A flat ring turns 8.5° to close the four jaws of a crimping tool. It is a stack of three plies in a 6.3 mm gap, and this is the outer ply, used on both sides of a 2 mm middle one; the tool needs 100,000 a year. Seen from the crimp axis with the jaws shut, the jaws' round tails, 5.7 mm in diameter, sit 14.0 mm out at -13° and every 90° from there. The ring turns them, and they must also centre it, as it has no axle. The jaws' bosses reach 12.9 mm from the axis, and the cover plates end at 21 mm. A 6.88 mm eccentric journal at (-19.8, -25.2) pulls the ring with up to 5 kN. Its torque puts 2.8 kN on each tail. The tails bear on one side only, roughly along the ring's tangent, so the pull itself adds about 2.5 kN to the tail nearest the journal and takes as much off the opposite one. The worst placed tail thus takes about 5.3 kN. At the end of the stroke a hollow of 12 mm radius on a link lands on the ring's rim 6.8 mm from the journal's centre. Two 2.5 mm spring pins, 17 mm out at 32° and 212°, hold the stack together.

At 2 mm thick, three plies fill 6 mm of the gap and leave 0.3 mm of end float. Thin plies also let the 6 mm pockets be punched cleanly, which one 6 mm plate would not. The ply is stamped from 42CrMo4, hardened to 50 HRC and blackened.

The bore's 13.2 mm radius clears the jaw bosses by 0.3 mm, and the outside stays just within the covers at 20.9 mm. Behind each pocket 3.8 mm of metal remains.

The pockets are 0.3 mm larger than the tails. They lag the tails by 0.45°, which puts the clearance on the idle side, so the tails bed as soon as the ring pulls. Their mouths are rounded at 0.5 mm.

An arm blends from the ring into a boss of 6.8 mm radius around the journal. The 7 mm hole there is reamed before hardening. Over three plies the journal bears with 5000 / (6 × 6.88) = 121 MPa.

The model, in FreeCAD:

```python
"""Ring plate."""

import FreeCAD as App
import Part
from FreeCAD import Vector
from math import atan2, cos, degrees, hypot, radians, sin


def polar(r, angle, centre=(0, 0)):
    return centre[0] + r * cos(radians(angle)), centre[1] + r * sin(radians(angle))


RING_T = 2
JAW_PIN_R = 8.9
JAW_ANGLES = [-9 + 90 * k for k in range(4)]
TAIL_ARM = 5.2
JAW_SWING = 23
TAIL = polar(TAIL_ARM, -JAW_SWING / 2, (JAW_PIN_R, 0))
DRIVE = (-20, -25)
CAM_HOLE = 7
THROW = 0.25
CAM_ANGLE = -50
CAM = polar(THROW, CAM_ANGLE, DRIVE)
RING_R = 20.9
RING_BORE_R, RING_BOSS_R, STACK_PIN_D = 13.2, 6.8, 2.5
POCKET_D, POCKET_OUT, POCKET_LAG = 6, 0.03, 0.45
RING_PINS = [polar(17, 32 + turn) for turn in (0, 180)]
RING_ARM = [(-20.5, -1), (-21, -13, 20), polar(RING_BOSS_R, 165, CAM), polar(RING_BOSS_R, -35, CAM), (-8.5, -22.3, 9), (1, -20.7)]


def outline(corners):
    """A plate through corners (x, y) or (x, y, radius)."""
    points = [Vector(c[0], c[1], 0) for c in corners]
    plate = Part.Face(Part.makePolygon(points + points[:1])).extrude(Vector(0, 0, RING_T))
    for x, y, radius in (c for c in corners if len(c) == 3):
        corner = Vector(x, y, RING_T / 2)
        edge = min(plate.Edges, key=lambda e: e.CenterOfMass.distanceToPoint(corner))
        plate = plate.makeFillet(radius, [edge])
    return plate


# Bore with a pocket for each jaw tail, its corners rounded
pocket_x, pocket_y = TAIL[0] + POCKET_OUT, TAIL[1]
pocket = Part.makeCylinder(POCKET_D / 2, RING_T, Vector(hypot(pocket_x, pocket_y), 0, 0))
pocket_angle = degrees(atan2(pocket_y, pocket_x))
pockets = [
    pocket.rotated(Vector(0, 0, 0), Vector(0, 0, 1), pocket_angle + 360 / len(JAW_ANGLES) * k)
    for k in range(len(JAW_ANGLES))
]
opening = Part.makeCylinder(RING_BORE_R, RING_T).fuse(pockets).removeSplitter()
corner_edges = [
    e
    for e in opening.Edges
    if isinstance(e.Curve, Part.Line) and hypot(e.CenterOfMass.x, e.CenterOfMass.y) < RING_BORE_R + 0.1
]
opening = opening.makeFillet(0.5, corner_edges)
opening = opening.rotated(Vector(0, 0, 0), Vector(0, 0, 1), JAW_ANGLES[0] - POCKET_LAG)

boss = Part.makeCylinder(RING_BOSS_R, RING_T, Vector(*CAM, 0))
cam_hole = Part.makeCylinder(CAM_HOLE / 2, RING_T, Vector(*CAM, 0))
pin_holes = [Part.makeCylinder(STACK_PIN_D / 2, RING_T, Vector(*pin, 0)) for pin in RING_PINS]

result = (
    Part.makeCylinder(RING_R, RING_T)
    .fuse(outline(RING_ARM))
    .fuse(boss)
    .cut(cam_hole)
    .cut(opening)
    .cut(pin_holes)
    .removeSplitter()
)
Part.show(result)
```
